- Closes the top of a robot's torso frame, carries the neck drive and takes the hoist's pull.
- Datum: neck yaw axis at the plate's underside, x forward.
- Below: two side plates, outer faces at y ±109, with M4 threads at x −30, −14 and 2, y ±105.
- Neck servo hung underneath: M2.5 threads at (−18, ±11) and (−32, ±11). A round neck foot, 26 across, turns on the axis and passes upward.
- Brake resistor underneath: M3 screws at (29, −39) and (−33, −39). It gives off pulses of 1,500 J, which the plate must absorb.
- Lifting eyes DIN 580 M10, thread 17 long, at (22, ±108). Either one must hold the whole 75 kg robot.
- Neck collar on top: M3 screws at (0, ±40).
- 100 a year, for dry halls.

Hoisting and heat decide this part. An M10 eye has 17 mm of thread, but a plate that thick all over would be dead weight. So the plate is 8 mm, with a 25 mm boss rising another 10 under each eye, which gives 18 mm of thread.

The eyes sit 20 mm ahead of the nearest frame screws, so the pull pries. If one eye holds all 736 N, the front M4 sees about 0.8 kN, well within its strength.

I mill the plate from 7075-T6 bar, bosses included. It weighs about 0.37 kg, so a 1,500 J pulse warms it by only some 4 K, and the resistor needs no separate heat sink.

The outline is 77 × 244 with 14 mm corners. A 28 mm hole clears the neck foot by 1 mm all round. Two windows of 44 × 28 lighten the plate between the neck and the side plates.

The part in FreeCAD (millimetres):

```python
"""Top plate. It is also the brake resistor's heat sink. Drawn at its height over the floor, with its underside at z = 1455."""

import FreeCAD as App
import Part
from FreeCAD import Vector

LEFT, RIGHT = 1, -1
SIDES = (LEFT, RIGHT)
CLEARANCE = {2: 2.4, 2.5: 2.9, 3: 3.4, 4: 4.5, 5: 5.5, 6: 6.6}

MEDIUM_GEAR = 27
MEDIUM_LIP = 4
MEDIUM_SEAT = MEDIUM_GEAR + MEDIUM_LIP
SHOULDER_OUT = 140
FRAME_T = 8
FRAME_Y = SHOULDER_OUT - MEDIUM_SEAT
FRAME_Z1 = 1455
TOP_SCREWS = (-30, -14, 2)
LIFTING_EYE = (22, 108)
EYE_BOSS = 10
RESISTOR_AT = (-2, -39)
RESISTOR_HOLES = ((-31, 0), (31, 0))
SERVO_FACE_HOLES = ((-18, -11), (-18, 11), (-32, -11), (-32, 11))
COLLAR_FIXING = 40


def oblong(u0, u1, v0, v1, radius):
    """A block as thick as the plate, with its upright edges rounded."""
    box = Part.makeBox(u1 - u0, v1 - v0, FRAME_T, Vector(u0, v0, FRAME_Z1))
    upright = [e for e in box.Edges if abs(e.Vertexes[0].Z - e.Vertexes[1].Z) > FRAME_T / 2]
    return box.makeFillet(radius, upright)


def disc(d, height, *centres):
    """Cylinders that stand on the underside of the plate."""
    return [Part.makeCylinder(d / 2, height, Vector(x, y, FRAME_Z1)) for x, y in centres]


def frame_screws(xs):
    return [(x, side * (FRAME_Y - FRAME_T / 2)) for side in SIDES for x in xs]


plate = oblong(-40, 37, -122, 122, 14)
eyes = [(LIFTING_EYE[0], side * LIFTING_EYE[1]) for side in SIDES]
plate = plate.multiFuse(disc(25, FRAME_T + EYE_BOSS, *eyes)).removeSplitter()

holes = disc(28, FRAME_T, (0, 0))
holes += disc(CLEARANCE[4], FRAME_T, *frame_screws(TOP_SCREWS))
holes += disc(CLEARANCE[2.5], FRAME_T, *SERVO_FACE_HOLES)
holes += disc(3, FRAME_T, *[(RESISTOR_AT[0] + x, RESISTOR_AT[1] - y) for x, y in RESISTOR_HOLES])
holes += disc(10, FRAME_T + EYE_BOSS, *eyes)
for side in SIDES:
    holes.append(oblong(-24, 20, *sorted((side * 62, side * 90)), 9))
    holes += disc(3, FRAME_T, (0, side * COLLAR_FIXING))

result = plate.cut(holes).removeSplitter()
Part.show(result)
```
